Background: the body of a drone's drop-in battery, about 0.5 kg when full. Datum: z = 0 under the case, x and y from its centre.

- Bay: 66.8 × 76.8 mm; the pack drops in from above.
- Lid: seats at z = 67.4; its rim, 63.3 × 73.3 mm with corner radius 7.65, enters 2 mm, but is cut away at the +y wall from x = -24 to 8.
- Cells: a block 55 × 67 × 55.2 mm on the floor, with a gap for the connector.
- Connector: 13 × 27 mm, corner radius 2, through the floor at (18.4, 0).
- Pressure vent: 4 mm opening at (18.4, 24).
- Partition: a sheet 63.1 × 73.1 × 0.5 mm, underside at z = 60.5, bonded to the walls all round, keeps rain off the cells.
- A locking arm 10 mm wide, which turns about (0, 10) and reaches 32 mm from there, leaves through the +y wall between z = 66.1 and 67.3, and swings 50° toward -x. Rain that enters there must run out.
- Must resist fire from a failing cell. 1,200 a year.

Twelve hundred deep, thin boxes a year suit a mould, and cells call for a flame-retardant grade, so this is PC-ABS V0. The walls are 1.25 mm thick. That leaves 63.5 mm inside the 66 mm width at the rim, enough for the lid.

V0 alone does not resist a failing cell. It means that the plastic goes out soon after a small flame is taken away, but a cell's jet, at over 600 °C, burns through 1.25 mm of it. So the walls and floor round the cells and the underside of the partition are lined with mica sheet, about 22 g a pack, open at the connector and the vent; with a bare partition the flame would go up through it to the lid. There is over 2 mm of room beside the cells, so the sheet on the walls is 0.5 mm thick. Of the 4.05 mm above them, their circuit board and its leads take 3.3 mm. The 0.75 mm left is too little for two such sheets, so those under and over the cells are 0.3 mm thick, 0.6 mm together. Before packs are made, one cell must be set off in a full pack to prove the lining, above all these thinner sheets.

The outside tapers by 0.6° to about 64.6 × 74.6 mm at the floor. The mould needs that draft, and it also helps the pack find its bay. Inside corners are rounded by 0.6 mm.

Four slim ribs rise from the floor to z = 60.2, and the partition lies on them with its mica sheet between. The locking arm leaves through a slot 2.2 mm deep in the rim. In its middle a narrower notch goes down to the partition's top, so that water drains out. Both are open at the rim and their sides lean 5°, so the two mould halves can close on each other there without a slide.

The part in CadQuery (millimetres):

```python
"""Pack case."""

from math import radians, tan
import cadquery as cq

SHUT_OFF = 5  # on the edges of windows, where the halves of a mould shut on each other
PACK_ROOT_R = 0.6
TALL_DRAFT = 0.6
PACK = (66, 76, 69.4)
PACK_R = 9
PACK_WALL = 1.25
LID_T = 2
PACK_VENT_Y = 24
CELL_D = 18.4
CONTACT = (10, 24)
CAM_SLOT_X, CAM_SLOT, TRAY_DRAIN_W = -8, (28, 2.2), 4
PARTITION_Z, PARTITION_T = 60.5, 0.5
LINING_T = 0.3  # mica sheet under and over the cells; the upper one lies between the ribs and the partition
SHROUD = (CONTACT[0] + 3, CONTACT[1] + 3)


def rounded(w, l, r):
    sketch = cq.Sketch().rect(w, l)
    return sketch.vertices().fillet(r).reset() if r else sketch


def taper(height, draft):
    return abs(height) * tan(radians(draft))


def block(w, l, r, z0, z1, draft):
    """A block of w by l at z0, which narrows by the draft toward z1."""
    plane = cq.Plane(origin=(0, 0, z0), xDir=(1, 0, 0), normal=(0, 0, 1 if z1 > z0 else -1))
    return cq.Workplane(plane).placeSketch(rounded(w, l, r)).extrude(abs(z1 - z0), taper=draft)


CASE_TOP = PACK[2] - LID_T


def pack_windows():
    """The cam's slot in the rim, and the notch that drains the tray under it."""
    slot = block(CAM_SLOT[0] + 2 * taper(CAM_SLOT[1], SHUT_OFF), 10, 0, CASE_TOP, CASE_TOP - CAM_SLOT[1], SHUT_OFF)
    drain = block(TRAY_DRAIN_W + 1, 10, 0, CASE_TOP, PARTITION_Z + PARTITION_T, SHUT_OFF)
    return slot.union(drain).translate((CAM_SLOT_X, PACK[1] / 2, 0))


def at_root(edge):
    """Whether an edge lies on the floor, or rises where a rib meets the wall."""
    c = edge.Center()
    on_floor = abs(c.z - PACK_WALL) < 0.01
    on_wall = abs(c.x) > PACK[0] / 2 - 2.5 and abs(c.y) < 25
    return on_floor or (on_wall and PACK_WALL + 1 < c.z < PARTITION_Z - LINING_T - 1)


rib = block(6.4, 2.2, 0, PACK_WALL, PARTITION_Z - LINING_T, TALL_DRAFT).val()
ribs = cq.Workplane("XY").rarray(PACK[0], 40, 2, 2).eachpoint(lambda loc: rib.moved(loc))

room = (
    block(PACK[0] - 2 * PACK_WALL, PACK[1] - 2 * PACK_WALL, PACK_R - PACK_WALL, CASE_TOP, PACK_WALL, TALL_DRAFT)
    .cut(ribs)
    .edges()
    .filter(at_root)
    .fillet(PACK_ROOT_R)
)

shroud = (
    cq.Workplane("XY", origin=(CELL_D, 0, 0))
    .placeSketch(rounded(SHROUD[0] + 0.2, SHROUD[1] + 0.2, 2.1))
    .extrude(PACK_WALL)
)
vent = cq.Workplane("XY", origin=(CELL_D, PACK_VENT_Y, 0)).circle(4 / 2).extrude(PACK_WALL)

case = (
    block(*PACK[:2], PACK_R, CASE_TOP, 0, TALL_DRAFT)
    .cut(room)
    .cut(pack_windows())
    .cut(shroud)
    .cut(vent)
)

result = case
```
